Floor of a camera head's rotating housing. It hangs overhead, so mass counts. Datum: pan axis at the underside; x toward the motor.

- Pan reducer, from below: flange 82 mm, body 62 mm and 20 long, eight M4 on 72, first at 22.5°.
- Side plate at x = -56, carrying everything on the tilt axis: M4 at y ±12, ±36, ±60 and 4 mm dowels at ±48, at height 5.
- On top: motor bracket, M4 at x 47.5 and 71.5, y ±23.5; pillars, M4 at (27, 27) and (-27, -27); board carrier, M4 at x 31, y -37.5 and -46; belt guard, M3 at x 8, y ±36.5.
- Below: sensor, M3 at x 70, y ±14; lead hole 7 mm at x 81.
- Covers on top: M4 at (-28, ±68), (60, ±40). Half-width 74 to x 12, then tapering 1 in 4 to x 94.
- Load: 12 kg at x = -174; pan torque 30 N m.
- Yearly need: 200.

The side plate's joint decides the thickness. Its screws enter the floor's edge, and the camera's 118 N x 0.118 m = 13.9 N m tries to open it. In a 10 mm plate the screws sit 4.5 mm from the chamfered lower edge, which puts about 0.5 kN on each M4. Their threads run 12 mm deep.

I mill it from 6061-T6 plate. The reducer's face, 62 mm bore and threads come from one set-up, so the pan axis stands square. The other threads for bracket, pillars, carrier and sensor go right through; the guard's are blind.

Pockets 7 mm deep beside the reducer and under the motor save mass. Where they start, at x = -38, some 86 mm of full thickness remains: 16 N m over 1,430 mm³ is 11 MPa. The cover screws' heads are sunk 4.5 mm into the underside.

CAD program (CadQuery, mm):

```python
"""Floor plate."""

import cadquery as cq

PITCH = {3: 0.5, 4: 0.7}  # metric coarse
TAP_DRILL = {3: 2.5, 4: 3.3}
EDGE = 0.5  # chamfer on edges and lead-ins


def paired(*points):
    """Each point and its mirror image across y = 0."""
    return [(x, side * y) for x, y in points for side in (-1, 1)]


PLATE_T = 10  # floor, side plate, arm and platform
SIDE_X = -66  # outer face of the side plate
BODY_D = 62
CASE_BOLT_R = 36
CASE_CLOCKING = 22.5  # where the first bolt lies on the pan reducer
DOWEL_HOLE = 5.5
DOWEL_PRESS = 3.98
MOTOR_X = 59.5  # centre distance of this belt
HOOD_BOLTS = paired((8, 36.5))
SENSOR_LEAD_X = 81
LEAD_HOLE = 7
GUARD_BOLTS = paired((70, 14))
INNER_X = SIDE_X + PLATE_T
BACK_X = 94
BLEND_R = 12
HALF_W = 74
TAPER_X, TAPER_SLOPE = 12, 1 / 4
FLOOR_BOLTS = [(-28, 68), (60, 40)]  # x and y of the screws from floor to cover
JOINT_BOLTS, JOINT_DOWELS = (-60, -36, -12, 12, 36, 60), (-48, 48)  # y along the floor's edge
POCKET_DEPTH = 7
LEG_X = (24, 38)
TAB_BOLTS = (37.5, 46)
FOOT_BOLTS = [(sum(LEG_X) / 2, -y) for y in TAB_BOLTS]
PILLAR_R = 38
BRIDGE_ANGLE = 45


def blind_hole(d, depth, core, drill_depth):
    """A cutter for a blind hole down from the origin. It ends in the drill's point."""
    return (
        cq.Workplane("XZ")
        .polyline([
            (0, 0),
            (d / 2, 0),
            (d / 2, -depth),
            (core / 2, -depth),
            (core / 2, -drill_depth),
            (0, -drill_depth - 0.18 * core),
        ])
        .close()
        .revolve(360, (0, 0, 0), (0, 1, 0))
    )


def tapped_hole(d, depth):
    return blind_hole(d, depth, TAP_DRILL[d], depth + 2 * PITCH[d])


def floor_blank():
    back = HALF_W - (BACK_X - TAPER_X) * TAPER_SLOPE
    return (
        cq.Workplane("XY")
        .polyline([
            (INNER_X, -HALF_W),
            (TAPER_X, -HALF_W),
            (BACK_X, -back),
            (BACK_X, back),
            (TAPER_X, HALF_W),
            (INNER_X, HALF_W),
        ])
        .close()
        .extrude(PLATE_T)
        .edges("|Z and (not <X)")
        .fillet(BLEND_R)
    )


def floor_pockets():
    """Lightening pockets beside the pan reducer and under the motor."""
    z = PLATE_T - POCKET_DEPTH
    corners = [(-38, 27, 4.5), (-17, 47, 12), (20, 47, 4.5), (20, 66, 4.5), (-16, 66, 4.5), (-24, 58, 8), (-38, 58, 4.5)]
    side = (
        cq.Workplane("XY", origin=(0, 0, z))
        .polyline([(x, y) for x, y, _ in corners])
        .close()
        .extrude(POCKET_DEPTH)
    )
    for x, y, radius in corners:
        side = side.edges(cq.selectors.NearestToPointSelector((x, y, z + POCKET_DEPTH / 2))).fillet(radius)
    motor = (
        cq.Workplane("XY", origin=(MOTOR_X - 5, 0, z))
        .rect(22, 26)
        .extrude(POCKET_DEPTH)
        .edges("|Z")
        .fillet(5)
    )
    return [side, side.mirror("XZ"), motor]


# plate and the reducer's bore, with a lead-in at its mouth
floor = (
    floor_blank()
    .faces(">Z")
    .workplane(origin=(0, 0, 0))
    .hole(BODY_D)
    .faces("<Z")
    .edges()
    .chamfer(EDGE)
)

for pocket in floor_pockets():
    floor = floor.cut(pocket)

floor = (
    floor.faces(">Z")
    .workplane(origin=(0, 0, 0))
    # reducer threads
    .polarArray(CASE_BOLT_R, CASE_CLOCKING, 360, 8)
    .hole(4)
    # pillar and carrier threads
    .polarArray(PILLAR_R, BRIDGE_ANGLE, 360, 2)
    .hole(4)
    .pushPoints(FOOT_BOLTS)
    .hole(4)
    # sensor threads
    .pushPoints(GUARD_BOLTS)
    .hole(3)
    # sensor lead's hole
    .pushPoints([(SENSOR_LEAD_X, 0)])
    .hole(LEAD_HOLE)
    # bracket threads
    .center(MOTOR_X, 0)
    .rarray(24, 47, 2, 2)
    .hole(4)
)

# screws from floor to cover
floor = (
    floor.faces("<Z")
    .workplane(origin=(0, 0, 0))
    .pushPoints(paired(*FLOOR_BOLTS))
    .cboreHole(4.5, 7.6, 4.5)
)

# hood threads
hood_thread = tapped_hole(3, 5.5)
for x, y in HOOD_BOLTS:
    floor = floor.cut(hood_thread.translate((x, y, PLATE_T)))

# threads and reamed dowel holes in the floor's edge
edge_thread = tapped_hole(4, 12).rotate((0, 0, 0), (0, 1, 0), -90)
for y in JOINT_BOLTS:
    floor = floor.cut(edge_thread.translate((INNER_X, y, PLATE_T / 2)))

edge_dowel = blind_hole(
    DOWEL_PRESS, DOWEL_HOLE, round(DOWEL_PRESS - 0.2, 1), DOWEL_HOLE + 0.7
).rotate((0, 0, 0), (0, 1, 0), -90)
for y in JOINT_DOWELS:
    floor = floor.cut(edge_dowel.translate((INNER_X, y, PLATE_T / 2)))

result = floor
```
